- Carries an action camera on the front of a quadcopter's deck, with its tilt set by hand.
- Datum: deck's upper face, midway between the two front screws; x runs rearward.
- Deck screws: M3, at x = 0, 12.5 mm to each side, and at x = 47, 13 mm to each side. They are 10 mm long, pass the 2 mm deck and need at least 4.5 mm of thread below it.
- Camera: 150 g, with two tongues 3 mm thick and 3.2 mm apart. They are rounded about 7.5 mm from the hinge's centre.
- Hinge: M5 screw from the left; its ISO 4032 nut must not fall out or turn when the camera is off.
- The battery's pad begins 4.4 mm behind the rear screws, and further back in the middle.
- The pilot's camera, under the deck, tilts up to 50° and looks out through a notch in the deck's front edge. The notch is 17.5 mm wide between the front screws, narrows rearward and ends at x = 10.5 mm; the mount must leave it open.
- Load: 15 N in any direction (10 g), acting 30 mm above the hinge.
- Needed yearly: 2,000, with no money for a mould.

With no mould to pay for, this is a PETG print, standing on its flat base. The base is 3 mm thick, so the 10 mm screws keep 5 mm of thread under the deck. A window in it saves mass.

Three prongs rise from it: 3 mm in the middle, 3.6 mm outside, with 3.2 mm gaps for the tongues. The 5.3 mm hinge hole is 11.3 mm above the deck, which leaves the tongues about 0.8 mm over the base.

Sideways load is the worst, since it bends the prongs about their thin side and pulls on the bond between printed layers. 15 N at 38 mm above their root, over some 94 mm³ for the three together, is about 6 MPa. Their feet flare out to spread it, and the print is nearly solid.

The right prong has a 2.4 mm boss, so the nut's pocket can be 4.4 mm deep and still leave 1.6 mm behind the nut. The hexagon stops the nut turning, and three small ribs hold it in.

The part in build123d (millimetres):

```python
"""Camera mount, standing on z = 0. The origin is 73 mm behind the brief's datum, which lies at x = -73."""

import math
from build123d import *

FRONT_POST = (-73, 12.5)
CAGE_POST = (-26, 13)
M3_CLEAR = 3.2
CAGE_HALF, WAIST_HALF, WAIST_X = 15.8, 15.1, (-61, -43)
EAR_R = 3.3  # plate round a standoff screw
MOUNT_T, FORK_X, FORK_H, FORK_R = 3, -50.3, 11.3, 8.1
PRONG_MID, PRONG_GAP, PRONG_OUTER, FORK_HOLE = 3, 3.2, 3.6, 5.3  # action camera fork, M5
BOSS_T, BOSS_BEVEL = 2.4, 1.8  # on the right prong, round the nut
FORK_NUT, FORK_NUT_DEPTH, RIB_R, RIB_H, RIB_LEAD = 8.3, 4.4, 0.5, 0.25, 0.8  # three ribs hold the nut captive
UP = (Align.CENTER, Align.CENTER, Align.MIN)


def outline(corners):
    """A face through corners (x, y, radius), each rounded by its radius."""
    points, ends = [Vector(c[0], c[1]) for c in corners], []
    with BuildSketch() as sketch:
        with BuildLine():
            for k, (point, corner) in enumerate(zip(points, corners)):
                radius = corner[2] if len(corner) > 2 else 0
                back, on = (points[k - 1] - point).normalized(), (points[(k + 1) % len(points)] - point).normalized()
                half = math.radians(back.get_angle(on)) / 2
                ends.append((point + back * radius / math.tan(half), point + on * radius / math.tan(half)))
                if radius:
                    ThreePointArc(ends[-1][0], point + (back + on).normalized() * radius * (1 / math.sin(half) - 1), ends[-1][1])
            for k in range(len(points)):
                assert (ends[k][0] - ends[k - 1][1]).dot(points[k] - points[k - 1]) > 0, f"radii too large at {corners[k]}"
                Line(ends[k - 1][1], ends[k][0])
        make_face()
    return sketch.sketch


def flipped(corners, x=1, y=1):
    return [(x * c[0], y * c[1], *c[2:]) for c in corners]


def both_sides(half):
    """Corners of one side, front to rear, followed by their mirror images."""
    return half + flipped([c for c in half[::-1] if c[1]], y=-1)


def pairs(*posts):
    return [(x, side * y) for x, y in posts for side in (1, -1)]


def hexagon_r(flats):
    return flats / math.sqrt(3)


WAIST = [(WAIST_X[0] - 0.6, CAGE_HALF, 1), (WAIST_X[0] + 0.6, WAIST_HALF, 1.5), (WAIST_X[1] - 0.6, WAIST_HALF, 1.5), (WAIST_X[1] + 0.6, CAGE_HALF, 1)]
BROW = [(-62.5, 2.8, 5), (-66.5, 6.7, 7), (FRONT_POST[0] - EAR_R, 9.8, 3), (FRONT_POST[0] - EAR_R, CAGE_HALF, EAR_R)]
FRONT_WINDOW = both_sides([(-37.4, 0, 2), (-30.6, 9, 1.6), (-25.8, 3.2, 7)])

rear = [(CAGE_POST[0] + EAR_R, CAGE_POST[1] + EAR_R, EAR_R), (CAGE_POST[0] + 4.8, 0, 60)]
outer_y = PRONG_MID / 2 + PRONG_GAP + PRONG_OUTER / 2
with BuildPart() as mount:
    with BuildSketch():
        add(outline(both_sides([*BROW, *WAIST, *rear])))
        add(outline(FRONT_WINDOW), mode=Mode.SUBTRACT)
    extrude(amount=MOUNT_T)
    chamfer(mount.edges().group_by(Axis.Z)[-1], 0.5)
    with Locations(*pairs(FRONT_POST, CAGE_POST)):
        Cylinder(M3_CLEAR / 2 + 0.1, MOUNT_T, align=UP, mode=Mode.SUBTRACT)
    flank = [(FORK_R + 2, 1), (FORK_R + 2, MOUNT_T + 1.2, 2), (FORK_R, MOUNT_T + 4.4, 6), (FORK_R, FORK_H + FORK_R, FORK_R - 0.1)]
    for y, thick in ((-outer_y, PRONG_OUTER), (0, PRONG_MID), (outer_y, PRONG_OUTER)):
        with BuildPart(mode=Mode.PRIVATE) as prong:
            with BuildSketch(Plane.XZ.shift_origin((FORK_X, 0, 0)).offset(-y)):
                add(outline(flank + flipped(flank[::-1], x=-1)))
            extrude(amount=thick / 2, both=True)
            chamfer([e for e in prong.edges() if e.bounding_box().size.Y < 0.01 and e.center().Z > 1.1], 0.5)
        add(prong.part)
    cheek, boss_r = outer_y + PRONG_OUTER / 2, FORK_R - 0.6
    with BuildPart(mode=Mode.PRIVATE) as boss:
        with BuildSketch(Plane.XZ.shift_origin((FORK_X, 0, 0)).offset(-cheek)):
            add(outline([(boss_r, 1), (boss_r, FORK_H + boss_r, boss_r - 0.1), (-boss_r, FORK_H + boss_r, boss_r - 0.1), (-boss_r, 1)]))
        extrude(amount=BOSS_T, dir=(0, 1, 0))
        chamfer([e for e in boss.edges().group_by(Axis.Y)[-1] if e.center().Z > 1.1], BOSS_BEVEL)
    add(boss.part)
    left, right = (Plane((FORK_X, y, FORK_H), x_dir=(1, 0, 0), z_dir=(0, y, 0)) for y in (-cheek, cheek + BOSS_T))
    with Locations(left):
        CounterSinkHole(FORK_HOLE / 2, FORK_HOLE / 2 + 0.8, 2 * CAGE_HALF, 90)
    with BuildPart(right, mode=Mode.PRIVATE) as pocket:  # ISO 4032 M5 nut
        with BuildSketch(right):
            RegularPolygon(hexagon_r(FORK_NUT), 6, rotation=30)
        extrude(amount=-FORK_NUT_DEPTH)
        with BuildSketch(right.offset(-RIB_LEAD)):
            with PolarLocations(FORK_NUT / 2 + RIB_R - RIB_H, 3):
                Circle(RIB_R)
        extrude(amount=-FORK_NUT_DEPTH, mode=Mode.SUBTRACT)
    add(pocket.part, mode=Mode.SUBTRACT)

result = mount.part
```
